- Guides one leg of a rolling cable loop at a robot's shoulder. It turns with the arm through 225°, and the cables must lie still in it.
- Datum: the shoulder axis and the arm's flat inner web, which is 8 mm thick and may be tapped. Angles run anticlockwise, facing the web.
- The cable bundle is about 11.5 mm thick radially and 22 mm wide along the axis. It runs at radius 92 mm.
- It leaves through a window in the web from −25° to 40°. It needs support for at least 190° back from −25°.
- Free room: radius 64 to 105 mm, and up to 41 mm above the web, where a fixed ring passes. At the web itself, 4 mm cast fillets leave it flat from radius 67 to 101 mm.
- Keep clear: a cast lug out to radius 81 mm between −135° and −110°, and 10 mm sight holes at radius 75 mm, at −140° and −105°.
- No edge may chafe the cables.
- 300 a year.

The cables need a smooth curved channel with thin, high walls. Bending that from sheet means joints and edges; moulding it in PA6 gives a slippery surface in one shot.

The channel is 13 mm wide at its floor, between radius 85 and 98 mm, so an 11.5 mm bundle lies in it without being pinched. It stands 39 mm high, 2 mm short of the passing ring. It covers 220°, from −25° backward, and stops where the bundle drops into the window.

The floor is 2 mm thick and the walls are about as thick at their foot. They lean 0.4 mm over their height, about 0.6°, so the piece leaves a plain open-and-shut mould. The floor's corners are rounded and the walls' inner top edges chamfered, for the cables' sake. At −25°, where the bundle drops into the window, square ends would give it sharp edges to rub on. So a radius of 1 mm runs up one wall's inner end edge, across the floor's top edge and up the other wall. The walls, 1.6 mm thick at their top, have room for it, and it needs no slide in the mould.

Three ears, 12 mm wide and 3 mm thick, reach inward to M4 screws at radius 75 mm. They sit at −55°, −165° and −225°, clear of the lug and both sight holes.

The model, in build123d:

```python
"""J2 loop trough. Two walls and a floor, on three ears. It ends where the harness leaves through the web."""

import functools
import math
from typing import NamedTuple
from build123d import *

MOULD_DRAFT, WALL_LEAN = 0.6, 0.4  # of the mouldings, and what it comes to on their high walls
LEAD_IN = 0.5
PITCH = {2.5: 0.45, 3: 0.5, 4: 0.7, 5: 0.8, 6: 1, 8: 1.25, 10: 1.5}
CLEARANCE = {2.5: 2.9, 3: 3.4, 4: 4.5, 5: 5.5, 6: 6.6, 8: 9}
DRILL_POINT = math.tan(math.radians(20))


class Round(float):
    """Third figure of a corner: its radius. A plain third figure is a chamfer."""


def polar(r, angle):
    return r * math.cos(math.radians(angle)), r * math.sin(math.radians(angle))


def behind(plane, depth=0):
    """The plane that looks the other way, so far under this one."""
    return Plane(plane.origin - plane.z_dir * depth, plane.x_dir, -plane.z_dir)


def outline(points, on=Plane.XY):
    with BuildSketch() as flat:
        Polygon(*[p[:2] for p in points], align=None)
        for u, v, size in (p for p in points if len(p) == 3):
            corner = flat.vertices().sort_by_distance((u, v, 0))[0]
            fillet(corner, size) if isinstance(size, Round) else chamfer(corner, size)
    face = flat.face()
    return on * (face if face.normal_at().Z > 0 else -face)


def sector(inner, outer, middle, half, on=Plane.XY):
    """The part of a ring that lies so many degrees to each side of an angle."""
    start, end = middle - half, middle + half
    with BuildSketch() as part:
        with BuildLine():
            ThreePointArc(polar(outer, start), polar(outer, middle), polar(outer, end))
            Line(polar(outer, end), polar(inner, end))
            ThreePointArc(polar(inner, end), polar(inner, middle), polar(inner, start))
            Line(polar(inner, start), polar(outer, start))
        make_face()
    return on * part.face()


def spin(profile, on=Plane.XY, mode=Mode.ADD):
    """Revolves a profile of (radius, height) about the plane's normal."""
    revolve(outline(profile, Plane(on.origin, on.x_dir, -on.y_dir)), Axis(on.origin, on.z_dir), mode=mode)


class Holes(NamedTuple):
    """Like holes that enter a plane. kind: drilled, reamed, tapped, sunk, spotted (flat drill), bored or back-faced."""
    name: str
    kind: str
    on: Plane
    spots: tuple
    d: float
    depth: float
    through: bool = False
    above: float = 0  # cast metal that stands over the plane
    lead_in: float = 0
    pitch: float = 0
    point: float = DRILL_POINT

    @property
    def lead(self):
        return self.pitch or PITCH[self.d]

    def within(self, frame):
        return self._replace(on=Plane(frame.location.inverse() * self.on.location))

    def reverse(self):
        return self._replace(on=behind(self.on, self.depth), spots=tuple((u, -v) for u, v in self.spots))

    def profile(self):
        r, low = self.d / 2, -self.depth
        mouth = [(0, 0), (r + self.lead_in, 0), (r, -self.lead_in)] if self.lead_in else [(0, self.above), (r, self.above)]
        if self.kind == "sunk":
            return [(0, 0), (r, 0), (0, -r)]
        if self.through or self.kind in ("spotted", "bored", "back-faced"):
            return [*mouth, (r, low), (0, low)]
        core, end = ((self.d - self.lead) / 2, low - 2 * self.lead) if self.kind == "tapped" else (r - 0.1, low - 1)
        return [*mouth, (r, low), (core, low), (core, end), (0, end - core * self.point)]


def cut(patterns):
    for holes in patterns:
        with BuildPart(mode=Mode.PRIVATE) as cutter:
            spin(holes.profile())
        add([holes.on.location * Pos(*spot) * cutter.solid() for spot in holes.spots], mode=Mode.SUBTRACT)


HEADS = {  # diameter, height, key
    "ISO4762": {2.5: (4.5, 2.5, 2), 3: (5.5, 3, 2.5), 4: (7, 4, 3), 5: (8.5, 5, 4), 6: (10, 6, 5), 8: (13, 8, 6)},
    "ISO7380": {3: (5.7, 1.65, 2), 4: (7.6, 2.2, 2.5), 5: (9.5, 2.75, 3), 6: (10.5, 3.3, 4)},
    "ISO10642": {3: (6.72, 1.86, 2), 4: (8.96, 2.48, 2.5)},
    "ISO4026": {3: (3, 0, 1.5), 4: (4, 0, 2), 5: (5, 0, 2.5)},
}


@functools.cache
def make_screw(standard, d, length):
    head, high, key = HEADS[standard][d]
    tip = [(0, -length), (d / 2, -length, 0.12 * d)]
    with BuildPart() as screw:
        if standard == "ISO4762":
            spin([*tip, (d / 2, 0), (head / 2, 0), (head / 2, high, 0.1 * d), (0, high)])
        elif standard == "ISO7380":
            spin([*tip, (d / 2, 0), (head / 2, 0), (head / 2, 0.15 * high), (0.4 * head, high, Round(0.3 * head)), (0, high)])
        elif standard == "ISO10642":
            spin([*tip, (d / 2, -high), (head / 2, 0), (0, 0)])
        else:
            spin([*tip, (d / 2, 0), (0, 0)])
        with BuildSketch(Plane.XY.offset(0 if standard == "ISO10642" else high)):
            RegularPolygon(key / 2, 6, major_radius=False)
        extrude(amount=-0.55 * (high or d), mode=Mode.SUBTRACT)
    return screw.part


class Screws(NamedTuple):
    """Like screws whose heads bear on a plane, and which pass through so much grip before their thread begins.
    All go in with threadlocker, which also seals a thread that goes through a wall; cap screws are of class 12.9."""
    name: str
    d: float
    length: float
    on: Plane
    spots: tuple
    grip: float
    standard: str = "ISO4762"

    def clearance(self, thick=0):
        return Holes(self.name, "drilled", self.on, self.spots, CLEARANCE[self.d], thick or self.grip, True)

    def counterbore(self, d, deep):
        return Holes(self.name, "spotted", self.on, self.spots, d, 0, above=deep)

    def countersink(self):
        return Holes(self.name, "sunk", self.on, self.spots, HEADS[self.standard][self.d][0], 0)

    def threads(self, through=0):
        deep = through or self.length - self.grip + 2 * PITCH[self.d]
        return Holes(self.name, "tapped", self.on.offset(-self.grip), self.spots, self.d, deep, bool(through))

    def fitted(self, link):
        return [link * self.on.location * Pos(*spot) * make_screw(self.standard, self.d, self.length) for spot in self.spots]


J2_SEAL = (200, 210, 7)
SLEEVE_WALL = 2
SLEEVE_LONG = 32
SLEEVE_X = -77
CHANNEL, GUIDE_WALL, CHANNEL_GAP = (85, J2_SEAL[0] / 2 - SLEEVE_WALL), 2, 2
WEB = (-158, -150)
TROUGH_ARC, TROUGH_FLOOR, TROUGH_EARS, TROUGH_EAR = (-135, 110), 2, (-55, -165, -225), (75, 12, 3)  # an ear's radius, width and thickness
TROUGH_MOUTH = 1  # radius of the edges that the harness leaves over
TROUGH_SEAT = Plane.YZ.offset(WEB[1])
TROUGH_SCREWS = Screws("J2 trough screw", 4, 10, TROUGH_SEAT.offset(TROUGH_EAR[2]), tuple(polar(TROUGH_EAR[0], a) for a in TROUGH_EARS), TROUGH_EAR[2], "ISO7380")

(inner, outer), (r, wide, thick), high = CHANNEL, TROUGH_EAR, SLEEVE_X - SLEEVE_LONG - CHANNEL_GAP - WEB[1]
with BuildPart() as trough:
    spin([(inner - GUIDE_WALL - WALL_LEAN, 0), (outer + GUIDE_WALL + WALL_LEAN, 0), (outer + GUIDE_WALL, high), (outer + WALL_LEAN, high), (outer, TROUGH_FLOOR, Round(1)),
          (inner, TROUGH_FLOOR, Round(1)), (inner - WALL_LEAN, high), (inner - GUIDE_WALL, high)])
    extrude(sector(inner - 5, outer + 5, *TROUGH_ARC), high + 1, taper=MOULD_DRAFT, mode=Mode.INTERSECT)
    mouth = trough.edges().sort_by_distance((*polar((inner + outer) / 2, sum(TROUGH_ARC)), TROUGH_FLOOR))[0]
    fillet(mouth, TROUGH_MOUTH)  # it runs on from the floor's edge up both walls
    low, near, far = high - 2 * LEAD_IN, inner - WALL_LEAN, outer + WALL_LEAN  # the chamfers along the walls' tops
    spin([(near + LEAD_IN, low), (far - LEAD_IN, low), (far + 2 * LEAD_IN, high + LEAD_IN), (near - 2 * LEAD_IN, high + LEAD_IN)], mode=Mode.SUBTRACT)
    for angle in TROUGH_EARS:
        extrude(outline([(inner - 1, -wide / 2), (inner - 1, wide / 2), *((r - wide / 2, v, Round(5)) for v in (wide / 2, -wide / 2))], Plane.XY.rotated((0, 0, angle))), thick)
    cut([TROUGH_SCREWS.clearance().within(TROUGH_SEAT)])

result = trough.part
```
